A brushless outrunner needs 84,000 of these a year, 28 to each motor, stacked 9.8 mm high to form the core that its coils are wound on. The stack is bonded to a hub 40.96 mm across with a flat 19.98 mm from the axis, and faces 28 magnets whose inner faces lie 30.4 mm from the axis. It carries 24 coils, each of nine turns of 0.5 mm enamelled wire in one layer, wound in place by needle; the motor gives 1.4 N m at peak and turns at up to 3,360 rpm.

At 3,360 rpm, 14 pole pairs put the core through 784 magnetic cycles a second, so the core has to be thin silicon steel: M270-35A, 0.35 mm. With 84,000 a year a progressive die is the obvious process.

The rim is 60 mm across, which leaves a 0.4 mm air gap. Twenty-four teeth, 2.6 mm wide, stand on a 45.2 mm yoke. Between yoke and shoe there are 6.4 mm, enough for nine turns at a pitch of 0.62 mm. The shoes are 1 mm thick at the tooth's side, and the slot mouths are 2 mm wide for the winding needle.

Each tooth's flux splits both ways in the yoke, so 1.3 mm would carry it. The yoke is 2.1 mm, and 1.5 mm remains at the four small grooves in the bore. These take the stack's laser welds and lie behind teeth. A flat in the bore keys the sheet on the hub.

CAD program (CadQuery, mm):

```python
"""Stator lamination."""

from math import cos, radians, sin
import cadquery as cq

STATOR_BORE = 41
HUB_FLAT = 0.5
STATOR_D, YOKE_D, TEETH, TOOTH_START = 60, 45.2, 24, -37.5
TOOTH_W, SHOE_T, SLOT_MOUTH, SLOT_CORNER = 2.6, 1, 2, 0.3
SHEET_T = 0.35
SEAMS, SEAM_R = 4, 0.6  # grooves in the bore for the stack's laser welds


def polar(r, angle):
    return r * cos(radians(angle)), r * sin(radians(angle))


def slot_outline():
    """One winding slot about +x, open toward the magnets."""
    half = 180 / TEETH
    apex = TOOTH_W / 2 / sin(radians(half))  # where the two tooth flanks meet
    x, y = polar(STATOR_D, half)
    ring = (
        cq.Workplane("XY")
        .circle(STATOR_D / 2 - SHOE_T)
        .circle(YOKE_D / 2)
        .extrude(SHEET_T)
    )
    mouth = (
        cq.Workplane("XY")
        .center(STATOR_D / 2, 0)
        .rect(4 * SHOE_T, SLOT_MOUTH)
        .extrude(SHEET_T)
    )
    return (
        cq.Workplane("XY")
        .polyline([(apex, 0), (apex + x, -y), (apex + x, y)])
        .close()
        .extrude(SHEET_T)
        .intersect(ring)
        .edges("|Z")
        .fillet(SLOT_CORNER)
        .union(mouth)
    )


def lamination_bore():
    flat = (
        cq.Workplane("XY")
        .center(-STATOR_BORE / 2, 0)
        .rect(2 * HUB_FLAT, STATOR_BORE)
        .extrude(SHEET_T)
    )
    seams = (
        cq.Workplane("XY")
        .polarArray(STATOR_BORE / 2, TOOTH_START, 360, SEAMS)
        .circle(SEAM_R)
        .extrude(SHEET_T)
    )
    return (
        cq.Workplane("XY")
        .circle(STATOR_BORE / 2)
        .extrude(SHEET_T)
        .cut(flat)
        .union(seams)
    )


sheet = cq.Workplane("XY").circle(STATOR_D / 2).extrude(SHEET_T).cut(lamination_bore())
slot = slot_outline()
for i in range(TEETH):
    sheet = sheet.cut(slot.rotate((0, 0, 0), (0, 0, 1), i * 360 / TEETH))

result = sheet
```
